- Carries a 2 kg carbon wafer pad on a stage and passes vacuum to it. Datum: centre of the pad's back; seat at height 23.5.
- Pad (4.5 to 8 ppm/K): M4 inserts, radius 103, at 75°, 165°, 255°, 345°; 3 mm dowels, radius 97, at 255°, 345°. Must not be bent.
- Elbows at 121°, 301°: sockets 11.6 across, height 9.4, reaching in to radius 111. Tubes run to M5 barbs on the ring.
- Stage: spigot 24 f7, 5–7 long; at 90°, 210°, 330°, 6 mm pins (radius 109.5), 3 mm holes (radius 103), clamp pockets 16 wide from radius 99, roof height 11.5; key slot 6.5 × 9.3, 5 deep, at 270°, rim radius 114.
- Board 36 × 18, underside height 15, radius 94, 280°; M2.5 screws 29 apart.
- 40 N sideways; 18–28 °C, assembled at 23 °C; under 0.8 kg.
- 60 yearly.

Weight rules out steel, so the ring is 6061-T6: turned, then milled into a wall, three spokes and a hub. Aluminium grows up to 19 ppm/K more than the pad, 10 µm at the screws over 5 K.

Each screw foot therefore hangs on a blade 1.2 thick, 4.5 high and 35 long. Its two 13 mm arms give radially with under 10 N. Lands 0.7 high keep everything else off the pad.

The hub bore is 24.2, with a groove for a 24 × 1.5 O-ring. A gallery 5 wide below it stays open under the longest spigot. The M5 ports tilt 4° toward the sockets and are drilled through the wall's windows. These are 13 wide, reach up to height 17 and open toward the pad, so the ring can be lowered over the elbows' sockets.

Inside radius 84 the spokes are cut back 1.3, so the seat is the outer rim, the spokes' ends and the hub's lip. Scallops in the wall make room for the screws' washers. One spoke also has a 4 mm blind hole.

CAD program (FreeCAD, mm):

```python
"""Mounting ring."""

import math

import FreeCAD as App
import Part
from FreeCAD import Vector

EDGE_BREAK, LEAD_IN = 0.3, 0.5
PORT_ANGLE = 301
SCREW_ANGLE, SCREW_R, SCREWS = 255, 103, 4
SCREW_CLEAR = 4.5
DOWEL_R = 97
DOWEL_D = 3
DOWELS = 2
RING_D, RING_H, WALL = 228, 23.5, 7.5
LAND_H, LAND_R, LAND_D = 0.7, 101, 15  # the ring touches only the four inserts
FLANGE_R, FLANGE_H = 94, 5.2  # takes the pad screws
BLADE_R, BLADE_T, BLADE_L, FOOT_W = 95, 1.2, 35, 9
SLOT_W, SLOT_H = 4, FLANGE_H + 0.5  # the slots that free foot and blade
SCALLOP_D = 10  # room in the wall for a screw's washer
SPOKE_ANGLE, SPOKES, SPOKE_W = 210, 3, 9.5
RELIEF_R, RELIEF = 84, 1.3  # only rim, spoke ends and hub lip sit on the stage
BAY_CORNER, INNER_CORNER = 16, 5
HUB_D, BORE_D = 32, 24.2  # with play to lift off tilted; the stage's vacuum spigot, 24 f7 and 5 to 7 long
BORE_DEPTH = 14  # blind
SEAL_GROOVE_D = 26.3
SEAL_GROOVE_W = 2
SEAL_Z = 21
GALLERY_W, GALLERY_Z = 5, 16.5  # a groove as deep as the seal's, so the spigot cannot cover the ports
BOSS_R, BOSS_W, BOSS_SHIFT = 21.5, 16, 1.5  # flats for the barbs; each runs into a spoke
BARB_Z, BARB_THREAD, BARB_CORE, BARB_TAP = 16, 5, 4.2, 5.5  # M5 x 0.8 ports
BARB_TILT, SPOT_D, SPOT_DEPTH = 4, 8.5, 0.4  # each port aims at its window, through which it is drilled and tapped
WINDOW_R, WINDOW_W, WINDOW_H = 80, 13, 17  # for the elbows' sockets
KEY_ANGLE, KEY_W, KEY_DEPTH, KEY_H = 270, 6.5, 5, 9.3  # slot that sets the chuck's angle
GUIDE_R, GUIDE_D, PIN_R, PIN_D = 109.5, 6.6, 103, 3  # holes at the spoke ends; the stage's guide pins, 6 across
POCKET_R, POCKET_W, POCKET_H = 99, 16, 11.5  # the stage's clamp fingers pull on their roofs
INDEX_R, INDEX_D, INDEX_DEPTH = 72, 4, 8  # hole in one spoke
BOARD_ANGLE, BOARD_R = 280, 94
BOARD_PITCH = 29
BOARD_SCREW_D = 2.5
BOARD_CORE = 2.05
BOARD_TAP = 6
BOARD_DRILL = 8
SHELF_R, SHELF_W, SHELF_H = 84, 40, 15
PORT_ANGLES = (PORT_ANGLE, PORT_ANGLE - 180)
SCREW_ANGLES = [SCREW_ANGLE + 360 / SCREWS * k for k in range(SCREWS)]
SPOKE_ANGLES = [SPOKE_ANGLE + 360 / SPOKES * k for k in range(SPOKES)]
Z_AXIS = Vector(0, 0, 1)


def around(angles, *shapes):
    """Copies of shapes drawn on the x axis, turned about the ring's axis to each angle."""
    return [shape.rotated(Vector(0, 0, 0), Z_AXIS, angle) for angle in angles for shape in shapes]


def cylinder(diameter, height, x=0, y=0, z=0):
    """An upright cylinder on its base point."""
    return Part.makeCylinder(diameter / 2, height, Vector(x, y, z))


def box(x, length, width, height, z=0):
    """A box that runs outward from x, centred across the x axis."""
    return Part.makeBox(length, width, height, Vector(x, -width / 2, z))


def countersink(diameter, x=0):
    """A 90 degree countersink in the ring's top."""
    return Part.makeCone(0, diameter / 2, diameter / 2, Vector(x, 0, RING_H - diameter / 2))


def slot(length, width, height):
    """A round-ended slot along the x axis, centred on the origin."""
    r = width / 2
    x = length / 2 - r
    outline = [
        Part.LineSegment(Vector(-x, -r, 0), Vector(x, -r, 0)),
        Part.Arc(Vector(x, -r, 0), Vector(x + r, 0, 0), Vector(x, r, 0)),
        Part.LineSegment(Vector(x, r, 0), Vector(-x, r, 0)),
        Part.Arc(Vector(-x, r, 0), Vector(-x - r, 0, 0), Vector(-x, -r, 0)),
    ]
    return Part.Face(Part.Wire([c.toShape() for c in outline])).extrude(Vector(0, 0, height))


def uprights(shape):
    """The vertical edges."""
    return [e for e in shape.Edges if e.BoundBox.ZLength > 1]


def axis_distance(edge):
    """How far an upright edge is from the ring's axis."""
    return math.hypot(edge.CenterOfMass.x, edge.CenterOfMass.y)


def seen_from(edge, angle):
    """The middle of an edge, in a frame whose x axis points along this angle."""
    return App.Rotation(Z_AXIS, -angle).multVec(edge.CenterOfMass)


def bays(floor, radius, shelf):
    """The three openings between hub, spokes and a wall of this radius."""

    def inner_corner(edge):
        distance = axis_distance(edge)
        if distance < HUB_D:
            # the free corners of the bosses stay sharp
            p = seen_from(edge, PORT_ANGLE)
            return not (p.y < 0 and abs(p.x) > BOSS_R - 0.01)
        # where the shelf meets the wall
        p = seen_from(edge, BOARD_ANGLE)
        return shelf and abs(distance - radius) < 0.01 and abs(abs(p.y) - SHELF_W / 2) < 0.01

    # the seams of wall and hub lie inside a spoke
    wall, hub = around([SPOKE_ANGLE], cylinder(2 * radius, RING_H, z=floor), cylinder(HUB_D, RING_H, z=floor))
    boss = Part.makeBox(2 * BOSS_R, BOSS_W, RING_H, Vector(-BOSS_R, BOSS_SHIFT - BOSS_W / 2, floor))
    islands = [hub] + around([PORT_ANGLE], boss)
    if shelf:
        islands += around([BOARD_ANGLE], box(SHELF_R, RING_D, SHELF_W, RING_H, floor))
    sharp = wall.cut(around(SPOKE_ANGLES, box(0, RING_D, SPOKE_W, RING_H, floor)))
    openings = []
    for bay in sharp.Solids:
        bay = bay.makeFillet(BAY_CORNER, [e for e in uprights(bay) if abs(axis_distance(e) - radius) < 0.01])
        bay = bay.cut(islands)
        openings.append(bay.makeFillet(INNER_CORNER, [e for e in uprights(bay) if inner_corner(e)]))
    return openings


def blade_slots():
    """The slot inside one blade, and the one outside it that runs round the foot; drawn on the x axis."""
    outside = BLADE_R + BLADE_T / 2

    def foot(half):
        sides = Part.makePolygon([
            Vector(SCREW_R, half, 0),
            Vector(outside, half, 0),
            Vector(outside, -half, 0),
            Vector(SCREW_R, -half, 0),
        ])
        end = Part.Arc(Vector(SCREW_R, -half, 0), Vector(SCREW_R + half, 0, 0), Vector(SCREW_R, half, 0))
        return Part.Face(Part.Wire(sides.Edges + [end.toShape()])).extrude(Vector(0, 0, SLOT_H))

    straight = slot(BLADE_L, SLOT_W, SLOT_H).rotated(Vector(0, 0, 0), Z_AXIS, 90)
    shift = (BLADE_T + SLOT_W) / 2
    inner = straight.translated(Vector(BLADE_R - shift, 0, 0))
    outer_slot = straight.translated(Vector(BLADE_R + shift, 0, 0))
    outer_slot = outer_slot.fuse(foot(FOOT_W / 2 + SLOT_W)).cut(foot(FOOT_W / 2)).removeSplitter()
    root = Vector(outside, 0, SLOT_H / 2)
    roots = [e for e in uprights(outer_slot) if (e.CenterOfMass - root).Length < FOOT_W / 2 + 0.01]
    return inner, outer_slot.makeFillet(SLOT_W / 2, roots)


outer = RING_D / 2
ring = cylinder(RING_D, RING_H - LAND_H, z=LAND_H)
ring = ring.makeChamfer(EDGE_BREAK, [e for e in ring.Edges if isinstance(e.Curve, Part.Circle)])
ring = ring.multiFuse(around(SCREW_ANGLES, cylinder(LAND_D, LAND_H, LAND_R))).removeSplitter()

# bays: down to the board's shelf, down to the flange, and through
for floor, radius, shelf in ((SHELF_H, outer - WALL, False), (FLANGE_H, outer - WALL, True), (0, FLANGE_R, True)):
    ring = ring.cut(bays(floor, radius, shelf)).removeSplitter()
relief = cylinder(2 * RELIEF_R, RELIEF, z=RING_H - RELIEF).cut(cylinder(HUB_D, RELIEF, z=RING_H - RELIEF))
ring = ring.cut(relief)

# feet and their blades
ring = ring.cut(around(SCREW_ANGLES, *blade_slots()))

# hub bore, seal groove, gallery and ports
ring = ring.cut(cylinder(BORE_D, BORE_DEPTH, z=RING_H - BORE_DEPTH))
ring = ring.cut(countersink(BORE_D + 2 * LEAD_IN))
for z, width in ((SEAL_Z, SEAL_GROOVE_W), (GALLERY_Z, GALLERY_W)):
    ring = ring.cut(cylinder(SEAL_GROOVE_D, width, z=z - width / 2))
seat = Vector(BOSS_R - SPOT_DEPTH, 0, BARB_Z)
tilt = math.radians(BARB_TILT)
outward = Vector(math.cos(tilt), 0, -math.sin(tilt))
inward = Vector(-math.cos(tilt), 0, math.sin(tilt))
for port in (
    Part.makeCylinder(SPOT_D / 2, BOSS_R, seat, outward),
    Part.makeCylinder(BARB_THREAD / 2, BARB_TAP, seat, inward),
    Part.makeCylinder(BARB_CORE / 2, BOSS_R, seat, inward),
):
    ring = ring.cut(around(PORT_ANGLES, port))

# windows, clamp pockets and key slot
ring = ring.cut(around(PORT_ANGLES, box(WINDOW_R, outer, WINDOW_W, WINDOW_H)))
pocket = box(POCKET_R, outer, POCKET_W, POCKET_H)
pocket = pocket.makeFillet(INNER_CORNER, [e for e in uprights(pocket) if e.CenterOfMass.x < POCKET_R + 1])
ring = ring.cut(around(SPOKE_ANGLES, pocket))
key = slot(2 * KEY_DEPTH, KEY_W, KEY_H).translated(Vector(outer, 0, RING_H - KEY_H))
ring = ring.cut(around([KEY_ANGLE], key))
lead = slot(2 * (KEY_DEPTH + LEAD_IN), KEY_W + 2 * LEAD_IN, 4 * LEAD_IN)
lead = lead.makeChamfer(2 * LEAD_IN, [e for e in lead.Edges if e.BoundBox.ZMax < 0.01])
ring = ring.cut(around([KEY_ANGLE], lead.translated(Vector(outer, 0, RING_H - 2 * LEAD_IN))))

# holes
ring = ring.cut(around(SCREW_ANGLES, cylinder(SCALLOP_D, RING_H - FLANGE_H, SCREW_R, z=FLANGE_H)))
ring = ring.cut(around(SCREW_ANGLES, cylinder(SCREW_CLEAR, RING_H, SCREW_R)))
ring = ring.cut(around(SCREW_ANGLES[:DOWELS], cylinder(DOWEL_D, RING_H, DOWEL_R)))
ring = ring.cut(around(SPOKE_ANGLES, cylinder(GUIDE_D, RING_H, GUIDE_R)))
ring = ring.cut(around(SPOKE_ANGLES, countersink(GUIDE_D + 2 * LEAD_IN, GUIDE_R)))
ring = ring.cut(around(SPOKE_ANGLES, cylinder(PIN_D, RING_H, PIN_R)))
ring = ring.cut(around([SPOKE_ANGLE], cylinder(INDEX_D, INDEX_DEPTH, INDEX_R, z=RING_H - RELIEF - INDEX_DEPTH)))
for y in (-BOARD_PITCH / 2, BOARD_PITCH / 2):
    ring = ring.cut(around([BOARD_ANGLE], cylinder(BOARD_SCREW_D, BOARD_TAP, BOARD_R, y, SHELF_H - BOARD_TAP)))
    ring = ring.cut(around([BOARD_ANGLE], cylinder(BOARD_CORE, BOARD_DRILL, BOARD_R, y, SHELF_H - BOARD_DRILL)))

result = ring.removeSplitter()
Part.show(result)
```
